- A copper stem slides upright in a high-voltage switch. Guide it, and keep spanner torque from turning it over 1° either way.
- Datum: floor of a pocket in a steel collar, 44 mm across, 2.5 mm deep. Once the guide is in, a lip is rolled over it, which closes the pocket to 42 mm.
- Below: a 35 mm bore, its upper edge chamfered 0.6 mm, with eight even notches, 2.5 mm wide, 7.5 mm deep, out to 41 mm across. The first is 22.5° from a keyway.
- Stem: 29.8 mm across, with two opposite keyways 4 mm wide, floors 12.2 mm off the axis. Their round lower ends, at -59 mm when closed, must stop it after 19 mm of lift in handling; in service the switch's drive stops it sooner.
- Fitted from above over the stem's M24 thread.
- Round it, from -7.5 mm: a bellows, 42 mm inside, that must breathe and not bow. Its floor rises to -73.5 mm.
- 25,000 operations at 1.5 m/s, -40 to +40 °C air, no service; 60 N sideways.
- 12,000 yearly.

Grease would stiffen at -40 °C, so the stem runs dry in glass-filled nylon. The volume pays for a mould.

The guide is 62.5 mm long with 0.2 mm play, so the stem tilts at most 0.2 / 62.5, or 0.2°. A bore with 0.75° draft from one end would be 1.6 mm wider at the other. Two interlocking cores instead form four lands at each end, with room between for the bellows to breathe.

Two keys, 3.9 mm wide, allow 0.05 / 13.6, or 0.2°, of twist either way; the give under torque is to be tested. Their flanks, broached parallel, bear along their length. Their inner faces clear the M24 thread by 0.4 mm. They end at -40 mm, where the keyways stop after 19 mm.

Eight ribs start 0.06 mm tight in the collar's notches and pass on the torque. Below, they run 1 to 1.5 mm inside the bellows and limit its bowing.

CAD program (FreeCAD, mm):

```python
"""Guide. A keyed sleeve under a flange, whose underside is z = 0. Its ribs take the torque into the collar and keep the bellows from bowing."""

import math
import FreeCAD as App
import Part
from FreeCAD import Vector

EDGE = 0.5
STEM_D = 30
KEYWAY_W, KEYWAY_DEPTH = 4, 2.8
COLLAR_BORE = 35
NOTCHES, NOTCH_W, NOTCH_REACH = 8, 2.5, 20.5
GUIDE_D, GUIDE_T, SLEEVE_L, KEY_L, CROSS_W, CROSS_TAPER = 44, 2.5, 60, 40, 14, 3
GUIDE_PLAY, KEY_PLAY, RIB_TIGHT, DRAFT, BORE_DRAFT, ROOT_R = 0.2, 0.1, 0.06, 0.5, 0.75, 0.6
KEY_W, KEY_R = KEYWAY_W - KEY_PLAY, STEM_D / 2 - KEYWAY_DEPTH + GUIDE_PLAY

ORIGIN, UP = Vector(0, 0, 0), Vector(0, 0, 1)


def bore_sectors(side):
    """Half of the guide's bore: four lands that bear on the stem at the top (1) or, on a cross between those, at the bottom (-1).
    They widen toward the other end, which gives draft and lets the bellows breathe."""
    r, length = STEM_D / 2, GUIDE_T + SLEEVE_L
    bottom_r, top_r = (r + length * math.tan(math.radians(BORE_DRAFT)), r)[::side]
    cone = Part.makeCone(bottom_r, top_r, length, Vector(0, 0, -SLEEVE_L))

    x, top = -GUIDE_D / 2, CROSS_W / 2
    bottom = top - length * math.tan(math.radians(CROSS_TAPER))
    profile = Part.makePolygon([
        Vector(x, -top, GUIDE_T),
        Vector(x, top, GUIDE_T),
        Vector(x, bottom, -SLEEVE_L),
        Vector(x, -bottom, -SLEEVE_L),
        Vector(x, -top, GUIDE_T),
    ])
    bar = Part.Face(profile).extrude(Vector(GUIDE_D, 0, 0))
    cross = bar.rotated(ORIGIN, UP, 45).fuse(bar.rotated(ORIGIN, UP, -45)).removeSplitter()
    if side > 0:
        # The cone's seam lies inside the cross
        return cone.rotated(ORIGIN, UP, 45).cut(cross)
    return cone.common(cross)


def rib_section(radius, z):
    """The outline of a rib on +x, with this corner radius. The corners keep their centres, so a smaller radius gives the draft."""
    x0, x1 = rib_from + ROOT_R, rib_to - ROOT_R
    y = (NOTCH_W + RIB_TIGHT) / 2 - ROOT_R
    arcs = [
        Part.ArcOfCircle(Part.Circle(Vector(cx, cy, z), UP, radius), math.radians(turn), math.radians(turn + 90))
        for cx, cy, turn in ((x1, y, 0), (x0, y, 90), (x0, -y, 180), (x1, -y, 270))
    ]
    edges = []
    for arc, following in zip(arcs, arcs[1:] + arcs[:1]):
        edges += [arc.toShape(), Part.LineSegment(arc.EndPoint, following.StartPoint).toShape()]
    return Part.Wire(edges)


hub, rim, slope = COLLAR_BORE / 2, (GUIDE_D - GUIDE_PLAY) / 2, math.tan(math.radians(DRAFT))
rib_from, rib_to = hub - 2 * EDGE - slope * SLEEVE_L, NOTCH_REACH - EDGE

# Sleeve and flange, with a fillet at the root
sleeve = Part.makeCone(hub - slope * SLEEVE_L, hub, SLEEVE_L, Vector(0, 0, -SLEEVE_L))
flange = Part.makeCone(rim, rim - slope * GUIDE_T, GUIDE_T)
body = sleeve.fuse(flange)
root = [e for e in body.Edges if isinstance(e.Curve, Part.Circle) and abs(e.Curve.Radius - hub) < 0.001]
body = body.makeFillet(ROOT_R, root)
# The sleeve's seam lies under a rib
body = body.rotated(ORIGIN, UP, 180 / NOTCHES)

# Ribs
rib = Part.makeLoft([rib_section(ROOT_R, 0), rib_section(ROOT_R - slope * SLEEVE_L, -SLEEVE_L)], True, True)
ribs = [rib.rotated(ORIGIN, UP, (i + 0.5) * 360 / NOTCHES) for i in range(NOTCHES)]
guide = body.multiFuse(ribs).removeSplitter()

# Bore
for side in (1, -1):
    guide = guide.cut(bore_sectors(side))

# Keys, round at the lower end
key_end = KEY_W / 2 - KEY_L
left, right = Vector(KEY_R, -KEY_W / 2, key_end), Vector(KEY_R, KEY_W / 2, key_end)
sides = Part.makePolygon([
    left,
    Vector(KEY_R, -KEY_W / 2, GUIDE_T),
    Vector(KEY_R, KEY_W / 2, GUIDE_T),
    right,
])
end = Part.Arc(right, Vector(KEY_R, 0, -KEY_L), left).toShape()
key = Part.Face(Part.Wire(sides.Edges + [end])).extrude(Vector(KEYWAY_DEPTH + EDGE, 0, 0))
guide = guide.multiFuse([key, key.rotated(ORIGIN, UP, 180)]).removeSplitter()

result = guide
Part.show(result)
```
